Design the short axle for a sweeping robot's driven wheel. All positions run outward from the inner bearing's inner face.

- Bearings with a 15 mm bore: 0 to 9 and 22.5 to 31.5.
- Seal sleeve, 15 mm bore: up to 41.5.
- Belt pulley, 15 mm keyed bore: up to 57.5.
- Wheel hub, 15 mm keyed bore: up to 84.7.
- A 1.5 mm washer and an M6 × 12 screw clamp hub, pulley, sleeve and outer bearing from the outer end. The inner bearing is not clamped; a circlip in the housing holds its outer ring.

Pulley and hub share one DIN 6885 key, 5 × 5 × 40, centred at 62. The wheel's middle is at 71.5 and brings 460 N, shocks included. Peak torque is 10 N m, at about 64 rpm. It works indoors, among dust and grit. 800 a year.

Everything slides on from the ends against one collar, 19 mm in diameter and 13.5 mm long, which sets the bearings' distance. The seats are 15.01 mm for a light press; beyond them the axle is 14.97 mm, so that sleeve, pulley and hub slide on.

The wheel's load acts 44.5 mm beyond the outer bearing's centre: 460 × 44.5 = 20.5 N m. In a 15 mm section that is 62 MPa, low for stainless 303, which also turns well and needs no coating.

The axle ends at 84 mm, 0.7 mm inside the hub, so the washer clamps the hub and not the axle. The end is tapped M6, 16 mm deep. The keyway is 3 mm deep and runs from 42 to 82 mm. Only 1.5 mm of metal remains between it and the thread, which is the price of a single key and a central screw.

The part in build123d (millimetres):

```python
"""Axle."""

import functools
import math
from build123d import *

def corner_edges(corners):
    """The lines and arcs round corners (u, v, radius); the radius may be left off."""
    points, marks = [Vector(*corner[:2]) for corner in corners], []
    for k, (corner, p) in enumerate(zip(corners, points)):
        a, b, radius = (points[k - 1] - p).normalized(), (points[(k + 1) % len(points)] - p).normalized(), sum(corner[2:])
        half = math.radians(a.get_angle(b)) / 2
        marks.append((p + a * (radius / math.tan(half)), p + (a + b).normalized() * (radius / math.sin(half) - radius), p + b * (radius / math.tan(half))))
    edges = []
    for mark, after in zip(marks, marks[1:] + marks[:1]):
        if (mark[0] - mark[2]).length > 1e-6:
            edges.append(Edge.make_three_point_arc(*mark))
        if (mark[2] - after[0]).length > 1e-6:
            edges.append(Edge.make_line(mark[2], after[0]))
    return edges


def rounded(corners):
    """A flat outline with rounded corners."""
    face = Face(Wire(corner_edges(corners)))
    return face if face.normal_at().Z > 0 else Face(Wire(corner_edges(corners[::-1])))


AXLE_D = 15
KEY_W = 5
KEY_L = 40
KEY_X = 328.5
AXLE = (0, [(15.01, 9), (19, 13.5), (15.01, 9), (14.97, 52.5)])
AXLE_X = 266.5
AXLE_TAP = 16
KEYWAY = 3


def steps_outline(steps, edge=0.5, sense=1):
    """The points (radius, z) along turned steps with their edges broken; sense is -1 for a bore."""
    z, points, radii = steps[0], [], [d / 2 for d, _ in steps[1]]
    run = lambda rise: 0.6 if 0 < rise < 0.1 else rise  # a slight step is a taper
    for k, (radius, (_, length)) in enumerate(zip(radii, steps[1])):
        low, high = (min(edge, length / 4, max(sense * (radius - radii[j]), 0) if 0 <= j < len(radii) else edge) for j in (k - 1, k + 1))
        points += [(radius - sense * low, z), (radius, z + run(low)), (radius, z + length - run(high)), (radius - sense * high, z + length)]
        z += length
    return list(dict.fromkeys((round(r, 4), round(z, 4)) for r, z in points))


def turned_section(steps, bore=None, edge=0.5):
    outer = steps_outline(steps, edge)
    inner = steps_outline(bore, min(edge, 0.3), -1) if bore else [(0, outer[0][1]), (0, outer[-1][1])]
    return Plane.XZ * rounded(outer + inner[::-1])


@functools.cache
def make_axle():
    """Keyway to DIN 6885, 5 x 3 deep; M6 in the end"""
    with BuildPart() as axle:
        revolve(turned_section(AXLE), Axis.Z)
        with BuildSketch(Plane.YZ.offset(AXLE_D / 2 - KEYWAY)):
            with Locations((0, KEY_X - AXLE_X)):
                SlotOverall(KEY_L, KEY_W, 90)
        extrude(amount=KEY_W, mode=Mode.SUBTRACT)
        with Locations((0, 0, steps_outline(AXLE)[-1][1])):
            Hole(3, AXLE_TAP)
    return axle.part


result = make_axle()
```
